- Houses a solar panel's bypass diode and one cable exit, bonded to the panel's rear; a million a year.
- Datum: rear sheet, box centre, z outward. Rack at z 27.8 mm.
- Ribbons, 8 x 0.35 mm, rise at x ±9.
- Two terminals, 30 mm wide, x 2 to 42 either side; undersides z 5.3, fins to z 12.3, 2.25 mm holes at x ±26, y ±9.
- Cable 5.7 mm, axis z 7.1, toward +x; O-ring cord 1.5 mm. Strands welded at x 38, electrodes above and below.
- Cable clamp 10 x 23 mm, 2 mm pegs at x 62.7, y ±7.5; ultrasonically welded to the box along y ±9.5.
- Lid: underside z 16.8; four 8 mm hooks at x ±30, barbs at z 6.8 reaching in to y ±19.2.
- 100 N cable pull, 6.6 W heat, 1500 V, IP68, -40 to +85 °C; filled with liquid silicone.

An open tray that holds liquid silicone, with many small features, is a moulding; I use flame-retardant PC with a 2 mm floor and 1° of draft, which leaves the walls 1.9 mm thick at the floor and 1.6 mm at the rim. The tray is 110 x 38 x 16 mm. Four feet hold a 0.8 mm glue line, and 100 N on that floor is only 0.02 MPa in shear.

Ribs and shoulders hold the terminals 2.5 mm off the floor, so silicone flows under them. Posts pass through the terminals' holes and are melted into 3.4 mm heads, away from the soldered and welded joints. A 10 x 8 mm window admits the lower electrode.

At the cable exit an 8 mm seat squeezes the O-ring by 23% on the jacket; a side core forms it without a parting line across the seal. Beyond it a trough with two peg holes takes the clamp, and ribs down to floor level stiffen it against the pull. Catches on the long sides reach y ±20, giving the lid's barbs 0.8 mm of hold.

The part in build123d (millimetres):

```python
"""Lead box. Its z = 0 is the underside of the floor, 0.8 above the rear sheet."""

from math import radians, tan
from build123d import *

CELL_W = 210
COLUMN_GAP = 1.5
COLUMN_PITCH = CELL_W + COLUMN_GAP
RISER_X = 9  # each ribbon rises this far from the box's centre
EDGE_R = 0.5
PASS_L, PASS_W = 12, 3  # slots that let the ribbons out
BOX_PITCH = 2 * COLUMN_PITCH
BOX_L, BOX_W, BOX_H, BOX_R, WALL, DRAFT = 110, 38, 16, 4, 2, 1  # over 11 of bonded joint round live metal
BED_T, FOOT_D, FOOT_IN = 0.8, 3, 5  # four feet keep the bond line
TERMINAL_T = 0.8
TERMINAL_TO = 42
POST_HOLE = 2.25
SEAT_Z = 4.5
SEAT_X = 20
SEAT_L = 20
SEAT_W = 1.4
PAD_Z = SEAT_Z + TERMINAL_T
POST_D, POST_H, POST_X, POST_SPAN, HEAD_D, HEAD_H = 2, 3.9, 26, 18, 3.4, 1
WELD = (8, 2, 2)  # the 4 mm2 strands, compacted on the terminal
ANVIL = (10, 8, 1)  # window in the floor for the welder's lower electrode
WELD_X, CABLE_Z = TERMINAL_TO - WELD[0] / 2, PAD_Z + WELD[2] / 2
CABLE_BORE = 6.1
SEAL_BORE = 8
SPOUT_L, SPOUT_LEAD, LEAD_ANGLE = 2.5, 0.5, 20
NOSE_L = 10
NOSE_W = 23
PEG_D = 2
PEG_SPAN = 15
CATCH_SPAN, CATCH_L, CATCH_OUT, CATCH_H = 60, 8, 1, 3
PLAY = 0.1
CLAMP_X = (BOX_L + NOSE_L) / 2 + SPOUT_L + 2 * PLAY


def ribbon_passes(boxes=1):
    with BuildSketch() as slots, GridLocations(BOX_PITCH, 0, boxes, 1), GridLocations(2 * RISER_X, 0, 2, 1):
        SlotOverall(PASS_L, PASS_W, rotation=90)
    return slots.sketch


def box_plan(inset=0):
    with BuildSketch() as plan:
        RectangleRounded(BOX_L - 2 * inset, BOX_W - 2 * inset, BOX_R - inset)
    return plan.sketch


def box_room(top):
    with BuildPart() as part:
        extrude(Pos(Z=WALL) * box_plan(WALL), top - WALL, taper=-DRAFT)
        fillet(part.edges().group_by(Axis.Z)[0], EDGE_R)
    return part.part


def feet():
    with BuildPart() as part:
        with BuildSketch(), GridLocations(BOX_L - 2 * FOOT_IN, BOX_W - 2 * FOOT_IN, 2, 2):
            Circle(FOOT_D / 2)
        extrude(amount=-BED_T)
    return part.part


def make_middle_box(staked=True):
    """Parted at the height of the cable, where the lid's catches stand."""
    with BuildPart() as part:
        for amount in (BOX_H - CABLE_Z, -CABLE_Z):
            extrude(Pos(Z=CABLE_Z) * box_plan(), amount, taper=DRAFT)
        add(box_room(BOX_H), mode=Mode.SUBTRACT)
        extrude(ribbon_passes(), WALL, mode=Mode.SUBTRACT)
        add(feet())
        # Catches
        with BuildSketch(Plane.YZ.offset(CATCH_SPAN / 2), Plane.YZ.offset(-CATCH_SPAN / 2)):
            with Locations((BOX_W / 2, CABLE_Z)):
                Polygon((-EDGE_R, 0), (CATCH_OUT, 0), (CATCH_OUT, EDGE_R), (-EDGE_R, CATCH_H), align=None)
            mirror(about=Plane.YZ)
        extrude(amount=CATCH_L / 2, both=True)
        # Seats and posts of the terminals
        posts = GridLocations(2 * POST_X, POST_SPAN, 2, 2).local_locations
        with BuildSketch(Plane.XY.offset(WALL)):
            with GridLocations(2 * SEAT_X, 0, 2, 1):
                Rectangle(SEAT_W, SEAT_L)
            with Locations(*posts):
                Circle(HEAD_D / 2)
        extrude(amount=SEAT_Z - WALL, taper=DRAFT)
        with BuildSketch(Plane.XY.offset(SEAT_Z)), Locations(*posts):
            Circle((POST_HOLE if staked else POST_D) / 2)
        extrude(amount=TERMINAL_T if staked else POST_H)
        if staked:
            with BuildSketch(Plane.XY.offset(PAD_Z)), Locations(*posts):
                Circle(HEAD_D / 2)
            extrude(amount=HEAD_H)
    return part.part


def saddle(length):
    """Half of the cable's grip: an arch with two wings, along x from 0."""
    with BuildPart() as part:
        with BuildSketch(Plane.YZ):
            Circle(SEAL_BORE / 2 + WALL)
            Rectangle(NOSE_W, 2 * WALL)
            Circle(SEAL_BORE / 2, mode=Mode.SUBTRACT)
        extrude(amount=length)
        split(bisect_by=Plane.XY)
    return part.part


def cable_bore():
    """From inside: the hole in the wall, the O-ring's seat, its lead-in and the trough of the nose."""
    mouth = SEAL_BORE + 2 * SPOUT_LEAD * tan(radians(LEAD_ANGLE))
    steps = [(-WALL, CABLE_BORE, WALL, 0), (0, SEAL_BORE, SPOUT_L - SPOUT_LEAD, 0),
             (SPOUT_L - SPOUT_LEAD, SEAL_BORE, SPOUT_LEAD, LEAD_ANGLE), (SPOUT_L, mouth, 4 * NOSE_L, DRAFT / 2)]
    with BuildPart() as part:
        for x, d, length, flare in steps:
            with BuildSketch(Plane.YZ.offset(BOX_L / 2 + x)), Locations((0, CABLE_Z)):
                Circle(d / 2)
            extrude(amount=length, taper=-flare)
    return part.part


def anvil_window(side=1):
    with BuildPart() as part:
        with BuildSketch(), Locations((side * WELD_X, 0)):
            RectangleRounded(*ANVIL)
        extrude(amount=WALL)
    return part.part


staked = True  # as assembled; it is moulded with plain posts (False), 2 in diameter and 3.9 high

root, reach = BOX_L / 2 - WALL / 2, WALL / 2 + SPOUT_L + NOSE_L
with BuildPart() as part:
    add(make_middle_box(staked))
    add(anvil_window(), mode=Mode.SUBTRACT)
    with BuildSketch(Plane.YZ.offset(root)), Locations((0, CABLE_Z)):  # spout round the O-ring
        Circle(SEAL_BORE / 2 + WALL)
    extrude(amount=reach - NOSE_L)
    with Locations((root, 0, CABLE_Z)):
        add(saddle(reach), rotation=(180, 0, 0))
    with BuildSketch(Plane.XY.offset(CABLE_Z - WALL)), Locations((root + reach / 2, 0)):  # ribs against a pull on the lead
        with GridLocations(0, NOSE_W - WALL, 1, 2):
            Rectangle(reach, WALL)
    extrude(amount=WALL - CABLE_Z, taper=DRAFT)
    add(cable_bore(), mode=Mode.SUBTRACT)
    with Locations((CLAMP_X, 0, CABLE_Z)), GridLocations(0, PEG_SPAN, 1, 2):
        Hole(PEG_D / 2 + PLAY)

result = part.part
```
